- Top plate of a crawler's near module: carries the buyer's platform, cabinet and battery. Datum: x from mid-length, v outward from the middle.
- Side plates stand under both edges, 212 apart inside; the module is 220 wide.
- Platform: M10 at x ±629 and ±679, v 88, -16 and -88; 0.74 kN at each end.
- Gearbox tub, welded in: x -545 to -292, v -54 to 98.
- Cabinet: M6 from above at x -571 and 203, v ±68.
- Battery: two M6 from above at x 206, v ±96. Two hooks at x 502, v ±70, with a 12 neck and a 22 head, enter 25 further forward.
- Outer plate: M6 at x ±713, -50, 110, 280 and 440, v 78. Cabinet and battery cover some, so nothing may stand proud.
- Outdoors. 100 a year.

The deck is a flat sheet with many holes, so laser cutting fits. I take 4 mm S235, 1476 × 220. If the middle bolts took a platform end's whole 0.74 kN, a strip 100 wide across the 212 span would see 39 N m. Less its two 11 mm holes, that is about 190 MPa. The steel yields at 235.

Platform holes are 11 for M10. The cabinet's and battery's M6 screws come from above and can't be held from below, so those holes are 8.7 and take clinch nuts. The six outer plate screws are countersunk, 3.4 deep in the 4 mm, and lie flush.

Each battery hook gets a keyhole: a 25 round hole to enter and a slot 13 wide to slide back along.

The tub's opening leaves 12 mm of deck on the outer side, and the tub wall welded beneath stiffens that strip. There is one more 6.6 hole at x 713, v -8.

The part in FreeCAD (millimetres):

```python
"""Near deck."""

import math
import FreeCAD as App
import Part
from FreeCAD import Vector

NEAR = -1
WIDTH = 220
CLEAR = {3: 3.4, 4: 4.5, 5: 5.5, 6: 6.6, 8: 9, 10: 11, 12: 13}  # clearance holes, ISO 273
CLINCH = {4: (5.4, 7.9, 2), 5: (6.4, 8.7, 2), 6: (8.7, 11, 4)}  # self-clinching nuts: hole, body, height
PLATE_T = 4
DECK_L = 1476
MOUNT_XS, MOUNT_VS, SMALL_MOUNT_X, SMALL_MOUNT_VS = (629, 679), (88, -16, -88), 713, (78, -8)
DECK_TAB_XS = (-SMALL_MOUNT_X, -50, 110, 280, 440, SMALL_MOUNT_X)
SPROCKET_X = -713
CHAIN_ANGLE = 45.7
CHAIN_C = 369
OUTPUT_X = SPROCKET_X + CHAIN_C * math.cos(math.radians(CHAIN_ANGLE))
BOX_V = 38
BOX_L = 172
BOX_W = 112
TAKE_UP, LET_OUT = 15, 2  # the slide's travel from a taut new chain: enough for 2.9% of wear
SLIDE = (-BOX_L / 2, -52, 140, BOX_V + BOX_W / 2 + 2)
WELL = (SLIDE[0] - LET_OUT - 2, SLIDE[1] - 2, SLIDE[2] + TAKE_UP + 2, SLIDE[3] + 2)
TUB_T = 3
TUB_END_T = 6
CAB_X0 = -558
CAB_X1 = 190
FOOT_OUT = 13
FOOT_V = 68
BAT_X0 = 226
BAT_L = 340
BAT_X = BAT_X0 + BAT_L / 2
CELLS_X = 402
BAT_FEET = [(CELLS_X - BAT_X + 100, v) for v in (-70, 70)]  # they lock in keyholes in the deck
FOOT_NECK = 12
FOOT_HEAD = 22
FOOT_SLIDE = 25
EAR_X = 206
EAR_V = 96


def holes(d, places):
    """Cylinders that cut round holes through the plate."""
    return [Part.makeCylinder(d / 2, PLATE_T + 2, Vector(x, y, -PLATE_T - 1)) for x, y in places]


def well(s):
    """The cutter for the well, rounded at its low x end."""
    x0, v0, x1, v1 = WELL
    x0, x1 = OUTPUT_X + x0, OUTPUT_X + x1 + TUB_END_T
    box = Part.makeBox(x1 - x0, v1 - v0, PLATE_T + 2, Vector(x0, min(s * v0, s * v1), -PLATE_T - 1))
    corners = [e for e in box.Edges if e.BoundBox.ZLength > PLATE_T and e.CenterOfMass.x < x0 + 1]
    return box.makeFillet(TUB_T, corners)


def keyhole(x, y):
    """The cutter for a keyhole, x and y at the middle of its slot."""
    width = FOOT_NECK + 1
    start = x - (FOOT_SLIDE + 2) / 2
    head = x + FOOT_SLIDE / 2
    slot = Part.makeBox(head - start, width, PLATE_T + 2, Vector(start, y - width / 2, -PLATE_T - 1))
    ends = holes(width, [(start, y)]) + holes(FOOT_HEAD + 3, [(head, y)])
    return slot.multiFuse(ends).removeSplitter()


def countersink(x, y):
    """The cutter for a 90 degree countersunk M6 screw hole."""
    r, head_r = CLEAR[6] / 2, 2.24 * 6 / 2
    depth = head_r - r
    shank = Part.makeCylinder(r, PLATE_T + 1 - depth, Vector(x, y, -PLATE_T - 1))
    head = Part.makeCone(r, head_r, depth, Vector(x, y, -depth))
    return shank.fuse(head)


def deck_nuts():
    return cabinet_feet() + [(EAR_X, k * EAR_V) for k in (1, -1)]


def cabinet_feet():
    return [(x, k * FOOT_V) for x in (CAB_X0 - FOOT_OUT, CAB_X1 + FOOT_OUT) for k in (-1, 1)]


def deck_screws():
    return [(x, SMALL_MOUNT_VS[0]) for x in DECK_TAB_XS]


def deck(s):
    """y is s times v, so the near deck's y points inward, against v; the top lies on z = 0."""
    def on_deck(places):
        return [(x, s * v) for x, v in places]

    plate = Part.makeBox(DECK_L, WIDTH, PLATE_T, Vector(-DECK_L / 2, -WIDTH / 2, -PLATE_T))
    cutters = [well(s)]
    cutters += holes(CLEAR[10], on_deck((k * x, v) for k in (-1, 1) for x in MOUNT_XS for v in MOUNT_VS))
    cutters += holes(CLEAR[6], on_deck([(SMALL_MOUNT_X, SMALL_MOUNT_VS[1])]))
    cutters += holes(CLINCH[6][0], on_deck(deck_nuts()))
    cutters += [keyhole(x, y) for x, y in on_deck((BAT_X + x + FOOT_SLIDE / 2, v) for x, v in BAT_FEET)]
    cutters += [countersink(x, y) for x, y in on_deck(deck_screws())]
    return plate.cut(cutters).removeSplitter()


result = deck(NEAR)
Part.show(result)
```
